Our surge protector clips to a 35 mm top-hat rail by this latch, which a fitter pulls back with a flat or cross screwdriver. Distances are from the base's centre line, heights from the floor of the latch's guide.

- Rail: edge at 17.35 mm, rear face of its lip 2.6 mm high. Pressing the base on must push the latch aside.
- Guide: glass-filled polyamide, 12.4 mm wide and 3.5 mm high.
- Fixed nub: 6 mm wide, 3 mm high, from 36.2 to 38.2 mm. It limits travel to 2.5 mm.
- Spring from nub to latch: 3.2 mm across, 4.6 N/mm, 16.1 mm free, 14 mm fitted.
- A terminal part comes down to 2.7 mm high at 38.2 to 39 mm, from 4.4 mm right of centre (front view, latch downward).

The housing ends at 45 mm; wiring ducts begin at 55 mm. −40 to 85 °C. 100,000 a year.

The latch has to give way when the base is pressed on, then keep hold. Its nose has a ramp of about 45° that starts 0.4 mm outside the rail's edge, so the edge cannot catch under it. Passing the rail takes 1.6 mm of the 2.5 mm travel.

The nose reaches 1.3 mm past a shoulder. At rest that shoulder would stand 0.3 mm inside the rail's edge, so the spring clamps a 35 mm rail: (16.1 − 14 + 0.3) × 4.6 = 11 N.

I mould it in acetal, which slides on polyamide without grease. At 12 × 3.3 mm it has 0.2 mm of play on each side and above. Nub and spring sit in one window through the latch, so they add no height, and the window's outer end and the step where it narrows to the spring meet the nub as stops. Two grooves beside the spring leave walls of 1.3 to 1.5 mm, but only 0.7 mm at the corner where each comes nearest the nub's part of the window.

A notch 1 mm deep clears the terminal part. At the outer end, an 8.4 × 3.4 mm slot with a 5.4 mm round centre takes either screwdriver.

The part in OpenSCAD (millimetres):

```openscad
// Rail latch. Its origin is on the base's centre line and the guide's floor; it points to -y.
// RAIL_FLOOR, EARTH_UNDER, APRON_Z and LATCH_Z are heights from the base's back, 1.9 mm below that floor.

$fn = 96;
eps = 0.01;

DRAFT = 0.5;
PLAY = 0.2;
SIDES = [-1, 1];
END = 45;
RAIL_FLOOR = 5.5;  // front face of the rail's lips
RAIL_HALF = 17.65;  // half of the base's 35.3 recess for the rail
RAIL_SLOT = 1.15;
WALL = 1.5;
TERMINAL_Y = 35;
CAGE_LENGTH = 8;
APRON_T = 0.8;
CAGE_FRONT = TERMINAL_Y + CAGE_LENGTH / 2;
EARTH_OPENING = 8.5;
EARTH_APRON = 6;
EARTH_UNDER = 19.1;
APRON_YS = [-CAGE_FRONT - 0.1, APRON_T + 0.4 - CAGE_FRONT];
APRON_Z = EARTH_UNDER - EARTH_OPENING - EARTH_APRON - 0.4;  // floor of the room for the terminal part, the earth cage's apron
LATCH_W = 12;
LATCH_Z = 1.9;
LATCH_H = 3.3;
LATCH_TIP = 51.2;
LATCH_TRAVEL = 2.5;
NUB = [-38.2, -36.2];
LATCH_LAND = 0.4;
LATCH_GRIP = 1.3;
LATCH_SHOULDER = 0.6 - RAIL_HALF;  // stands into the recess, so that the spring clamps the rail's edges with 11 N
SPRING_OUTER = 3.2;
SPRING_FITTED_LENGTH = 14;

tip = LATCH_SHOULDER + LATCH_GRIP;
lip = RAIL_FLOOR - RAIL_SLOT - LATCH_Z;
half = LATCH_W / 2;

END_BULGE = 1.2;
END_R = (half * half + END_BULGE * END_BULGE) / (2 * END_BULGE);
CORNER_R = 0.8;
TOP_R = 0.4;

function about(middle, size) = [middle - size / 2, middle + size / 2];

// A convex sketch, extruded upward with draft.
module drafted(height, draft = DRAFT) {
    hull() {
        linear_extrude(eps) children();
        translate([0, 0, height - eps])
            linear_extrude(eps) offset(delta = -height * tan(draft)) children();
    }
}

// An upright block that narrows from z0 to z1.
module rib(xs, ys, z0, z1, draft = DRAFT) {
    translate([(xs[0] + xs[1]) / 2, (ys[0] + ys[1]) / 2, z0])
        mirror([0, 0, z1 < z0 ? 1 : 0])
            drafted(abs(z1 - z0), draft)
                square([xs[1] - xs[0], ys[1] - ys[0]], center = true);
}

// A drafted cutter that goes down through the whole latch.
module through(x, y) {
    translate([x, y, LATCH_H + eps])
        mirror([0, 0, 1])
            drafted(LATCH_H + 2 * eps) children();
}

module outline() {
    hull() {
        offset(r = CORNER_R) offset(delta = -CORNER_R)
            intersection() {
                translate([0, END_R - LATCH_TIP]) circle(END_R, $fn = 360);
                translate([-half, -LATCH_TIP - 1]) square([LATCH_W, 20]);
            }
        translate([-half, tip - 1]) square([LATCH_W, 1]);
    }
}

// The drafted plate with its rounded top edge.
module body() {
    inset = (LATCH_H - TOP_R) * tan(DRAFT) + TOP_R / cos(DRAFT);
    steps = 12;
    hull() {
        linear_extrude(eps) outline();
        for (i = [0 : steps]) {
            a = DRAFT + (90 - DRAFT) * i / steps;
            translate([0, 0, LATCH_H - TOP_R + TOP_R * sin(a) - eps])
                linear_extrude(eps)
                    offset(delta = -(inset - TOP_R * cos(a))) outline();
        }
    }
}

module rounded_rectangle(width, height, r) {
    offset(r = r) square([width - 2 * r, height - 2 * r], center = true);
}

difference() {
    union() {
        body();
        // Heel under the eye
        rib(about(0, 2.4), [0.2 - LATCH_TIP, 1.9 - LATCH_TIP], eps, -1.8);
    }

    // Scallops
    for (side = SIDES)
        through(side * 3.2, -LATCH_TIP - 1.4) circle(2);

    // Eye for a flat or cross screwdriver
    through(0, -END - 1.3) rounded_rectangle(8.4, 3.4, 0.7);
    through(0, -END - 1.3) circle(2.7);

    // Nose with its lead-in, windows for nub and spring, a notch under the earth cage's apron, and coring
    rotate([90, 0, 90])
        translate([0, 0, -half - eps])
            linear_extrude(LATCH_W + 2 * eps)
                polygon([
                    [tip, lip - LATCH_LAND],
                    [-RAIL_HALF - 0.1, 0],
                    [-RAIL_HALF - 0.1, -eps],
                    [tip + eps, -eps],
                    [tip + eps, lip - LATCH_LAND]
                ]);
    rib([-half - eps, half + eps], [LATCH_SHOULDER, tip + eps], lip, LATCH_H + eps, 0);
    rib(about(0, 6.5), [NUB[0] - 0.03, NUB[1] + LATCH_TRAVEL + 0.03], LATCH_H + eps, -eps);
    rib(about(0, SPRING_OUTER + 0.4), [NUB[1], NUB[1] + SPRING_FITTED_LENGTH + 0.02], LATCH_H + eps, -eps);
    rib([half / 2, LATCH_W], [APRON_YS[0] - PLAY, APRON_YS[1] + LATCH_TRAVEL], LATCH_H + eps, APRON_Z - LATCH_Z);
    for (side = SIDES)
        rib(about(side * 3.9, 1.6), [-33, -20], LATCH_H + eps, WALL);
}
```
